Fifty of these sheets make the 25 mm long core of a servo motor's rotor, five million a year. The core is pressed on a knurled shaft seat of 14.04 mm. Round it lie ten flat-based magnets, 8 mm wide, 3 mm thick at the crown and 4.1 g each, bonded on 0.05 mm of adhesive. A thin sleeve of 32.7 mm bore is pushed over them afterwards and needs 0.1 mm of room at the crowns. The rotor gives up to 2.23 N m and turns at up to 6000 rpm. The magnets must be evenly spaced without a fixture, and the stack must reach the shaft as one piece.

Counting inward from the sleeve gives the flats: 16.35 − 0.1 − 3 − 0.05 = 13.2 mm from the axis. Ten such flats make the outline. Between neighbours stands a rib 0.5 mm high, which leaves 8.1 mm for an 8 mm magnet and so spaces them by itself.

The ribs can stay low because the adhesive has little to do. Peak torque is 169 N at the flats, spread over ten areas of 8 x 25 mm: 0.08 MPa. At 6000 rpm each magnet pulls outward with about 24 N, or 0.12 MPa.

The sheets are stamped from 0.5 mm M400-50A in a progressive die. Five half-sheared pegs, 1.3 mm across on a 10.5 mm radius, lock each sheet into the next, so the core leaves the die in one piece. They sit near the middle of the 6.2 mm between bore and flats. The 14 mm bore grips the shaft with 0.04 mm of interference.

The model, in CadQuery:

```python
"""Rotor lamination."""

import math
import cadquery as cq

SHEET = 0.5
LOCK_PEG = 1.3
LOCK_PEG_H = 0.25
LOCK_GRIP = 0.02
POLES = 10
CORE_BORE = 14
CORE_FLAT = 13.2
CORE_LOCK_R = 10.5
MAGNET_W = 8
POLE_RIB = 0.5


def polar(r, angle):
    return r * math.cos(math.radians(angle)), r * math.sin(math.radians(angle))


def repeated(corners, count=4):
    """Corners (x, y), repeated round the axis."""
    return [
        polar(math.hypot(x, y), math.degrees(math.atan2(y, x)) + 360 / count * k)
        for k in range(count)
        for x, y in corners
    ]


def core_corners():
    """Ten flats for the magnets, with a low rib between neighbours."""
    seat, top = MAGNET_W / 2 + 0.05, CORE_FLAT + POLE_RIB
    return repeated([(top, -seat), (CORE_FLAT, -seat), (CORE_FLAT, seat), (top, seat)], POLES)


ROTOR_LOCKS = [polar(CORE_LOCK_R, 720 / POLES * k) for k in range(POLES // 2)]

core = (
    cq.Workplane("XY")
    .polyline(core_corners()).close()
    .moveTo(0, 0).circle(CORE_BORE / 2)
    .extrude(SHEET)
)
recesses = cq.Workplane("XY").pushPoints(ROTOR_LOCKS).circle(LOCK_PEG / 2).extrude(LOCK_PEG_H)
pegs = (
    cq.Workplane("XY")
    .workplane(offset=SHEET)
    .pushPoints(ROTOR_LOCKS)
    .circle((LOCK_PEG + LOCK_GRIP) / 2)
    .extrude(LOCK_PEG_H)
)

result = core.cut(recesses).union(pegs)
```
